The front plate of a stamp's counting pawl hinges on a rod of 1.95 mm, carries the pawl behind it, and shows the user which of seven settings is chosen. Measure x from the middle between two cheeks, whose inner faces are at ±15.15, and heights down from the rod's axis. A 0.4 mm retaining ring sits on the rod from x = −14.25. A coil spring 3.6 mm in diameter surrounds the rod from −7 to 8. Two 1.6 mm rivets hold the pawl at x = −5.3 and 12.4, 7 mm down. A sprung pointer with a 60° tooth, 0.4 mm deep, must be held at x = −1.6, 0, 1.6, 2.4, 3.2, 4 and 4.8, about 6.3 mm down. The pawl pushes on the hinge with up to 33 N. Yearly quantity: 30,000.

Hinge, plate and scale can be one piece of sheet. I take 0.8 mm DC01 steel from a progressive die, nickel plated so that the scale stays bright.

Two knuckles are curled 280 degrees round the rod with a 2.1 mm bore. They stand at the plate's ends, 5 and 5.5 mm wide, as far apart as cheek and ring allow, which keeps the pawl square. The gap between them, from −8.8 to 9.6, makes room for the spring. Uncurling is the risk: if the 5 mm knuckle alone took all 33 N, at 1.45 mm, it would see 90 MPa, which mild steel bears.

The seven ticks are V grooves of 60 degrees, 0.6 mm wide and 0.5 mm deep. They are scale and catch at once: the pointer's tooth wedges in the flanks without play and doesn't reach the bottom. The closest ticks are 0.8 mm apart, so 0.2 mm of face remains between them. Bare ticks wouldn't tell the user which setting is chosen, as their order can't be guessed. So 0, 1, 2, 6, 3, 12 and 4 stand above the ticks, from left to right, stamped in straight strokes 1 mm high and 0.15 mm deep. In a single row the 12, 1.4 mm wide, would run 0.2 mm into the 3 and the 4. I therefore put 6 and 12 in a second row above the others, so that neighbours in a row stand 1.6 mm apart.

The part in FreeCAD (millimetres):

```python
"""Pawl plate. z points up, and the rod's axis lies at y = -14.8, z = 2.4."""

import math

import FreeCAD as App
import Part
from FreeCAD import Vector

PLAY = 0.05  # side play on each side of a cheek: toward its shim, and toward the plate
LOOSE = 0.1  # goes on each punched hole that a pin passes
TICK_W = 0.6
YOKE_T = 2
YOKE_X = 19
SHIM_T = 0.3
GEAR_T = 1
SPACER_T = 0.6
GEAR_PITCH = GEAR_T + SPACER_T
SWING_T = 1.5
SWING_X = YOKE_X - YOKE_T - SHIM_T - PLAY
PAWL_PIVOT = (-14.8, 2.4)
PLATE_T, PLATE_X, PLATE_FOOT, KNUCKLE_R, KNUCKLE_ANGLE = 0.8, (-13.8, SWING_X - SWING_T - PLAY), -7.3, 1.05, 280
NOTCH_X, NOTCH_Z, RIVET_X, RIVET_Z, RIVET_D = (-8.8, 9.6), 0.6, (-5.3, 12.4), -4.6, 1.6
SCALE_Z, SCALE_TICK_L, SCALE_DEPTH, SCALE_V = -3.9, 2, 0.5, 60
FIGURE_H, FIGURE_W, FIGURE_PITCH, FIGURE_DEPTH, STROKE_W = 1, 0.6, 0.8, 0.15, 0.15
LOWER_Z, UPPER_Z, UPPER = -2.1, -0.8, (6, 12)  # middles of the two rows of figures, and what stands in the upper one
PLATE_BACK = PAWL_PIVOT[0] - KNUCKLE_R
PLATE_FACE = PLATE_BACK - PLATE_T
SETTINGS = {n: k * GEAR_PITCH for n, k in ((0, -1), (1, 0), (2, 1), (6, 1.5), (3, 2), (12, 2.5), (4, 3))}

RIVETS = [Vector(x, PLATE_FACE, RIVET_Z) for x in RIVET_X]
SCALE_TICKS = [Vector(x, PLATE_FACE, SCALE_Z) for x in SETTINGS.values()]
# Each stroke's left, right, foot and top, from -1 to 1 across the figure
STROKES = {
    "0": [(-1, 1, 1, 1), (-1, 1, -1, -1), (-1, -1, -1, 1), (1, 1, -1, 1)],
    "1": [(-1, 0, 1, 1), (0, 0, -1, 1), (-1, 1, -1, -1)],
    "2": [(-1, 1, 1, 1), (1, 1, 0, 1), (-1, 1, 0, 0), (-1, -1, -1, 0), (-1, 1, -1, -1)],
    "3": [(-1, 1, 1, 1), (-1, 1, 0, 0), (-1, 1, -1, -1), (1, 1, -1, 1)],
    "4": [(-1, -1, 0, 1), (-1, 1, 0, 0), (1, 1, -1, 1)],
    "6": [(-1, 1, 1, 1), (-1, 1, 0, 0), (-1, 1, -1, -1), (-1, -1, -1, 1), (1, 1, -1, 0)],
}

outline = [
    (PLATE_X[0], PLATE_FOOT),
    (PLATE_X[1], PLATE_FOOT),
    (PLATE_X[1], PAWL_PIVOT[1]),
    (NOTCH_X[1], PAWL_PIVOT[1]),
    (NOTCH_X[1], NOTCH_Z),
    (NOTCH_X[0], NOTCH_Z),
    (NOTCH_X[0], PAWL_PIVOT[1]),
    (PLATE_X[0], PAWL_PIVOT[1]),
]
points = [Vector(x, PLATE_BACK, z) for x, z in outline]
part = Part.Face(Part.makePolygon(points + points[:1])).extrude(Vector(0, -PLATE_T, 0))
corners = [
    e
    for e in part.Edges
    if abs(e.tangentAt(e.FirstParameter).y) > 0.99 and e.CenterOfMass.z < PAWL_PIVOT[1] - 0.01
]
part = part.makeFillet(0.5, corners)
rivet_holes = [Part.makeCylinder((RIVET_D + LOOSE) / 2, PLATE_T, p, Vector(0, 1, 0)) for p in RIVETS]
part = part.cut(rivet_holes)

# two knuckles, curled round the rod
for x0, x1 in zip(PLATE_X, NOTCH_X):
    section = Part.makePlane(abs(x1 - x0), PLATE_T, Vector(min(x0, x1), PLATE_FACE, PAWL_PIVOT[1]))
    knuckle = section.revolve(Vector(0, *PAWL_PIVOT), Vector(-1, 0, 0), KNUCKLE_ANGLE)
    part = part.fuse(knuckle)
part = part.removeSplitter()

# figures above the ticks
half_w, half_h = (FIGURE_W - STROKE_W) / 2, (FIGURE_H - STROKE_W) / 2
for n, x in SETTINGS.items():
    z = UPPER_Z if n in UPPER else LOWER_Z
    for k, digit in enumerate(str(n)):
        middle = x + (k - (len(str(n)) - 1) / 2) * FIGURE_PITCH
        for x0, x1, z0, z1 in STROKES[digit]:
            stroke = Part.makeBox(
                (x1 - x0) * half_w + STROKE_W,
                FIGURE_DEPTH,
                (z1 - z0) * half_h + STROKE_W,
                Vector(middle + x0 * half_w - STROKE_W / 2, PLATE_FACE, z + z0 * half_h - STROKE_W / 2),
            )
            part = part.cut(stroke)

# one tick: a V groove with half a cone at each end
tick_r = TICK_W / 2
floor_r = tick_r - SCALE_DEPTH * math.tan(math.radians(SCALE_V / 2))
straight = SCALE_TICK_L - TICK_W
groove_points = [
    Vector(-tick_r, 0, -straight / 2),
    Vector(tick_r, 0, -straight / 2),
    Vector(floor_r, SCALE_DEPTH, -straight / 2),
    Vector(-floor_r, SCALE_DEPTH, -straight / 2),
]
groove = Part.Face(Part.makePolygon(groove_points + groove_points[:1])).extrude(Vector(0, 0, straight))
lower_end = Part.makeCone(tick_r, floor_r, SCALE_DEPTH, Vector(0, 0, 0), Vector(0, 0, 1), 180)
lower_end = lower_end.rotated(Vector(0, 0, 0), Vector(1, 0, 0), -90).translated(Vector(0, 0, -straight / 2))
upper_end = lower_end.rotated(Vector(0, 0, 0), Vector(0, 1, 0), 180)
tick = groove.multiFuse([lower_end, upper_end]).removeSplitter()

ticks = [tick.translated(p) for p in SCALE_TICKS]

result = part.cut(ticks).removeSplitter()
Part.show(result)
```
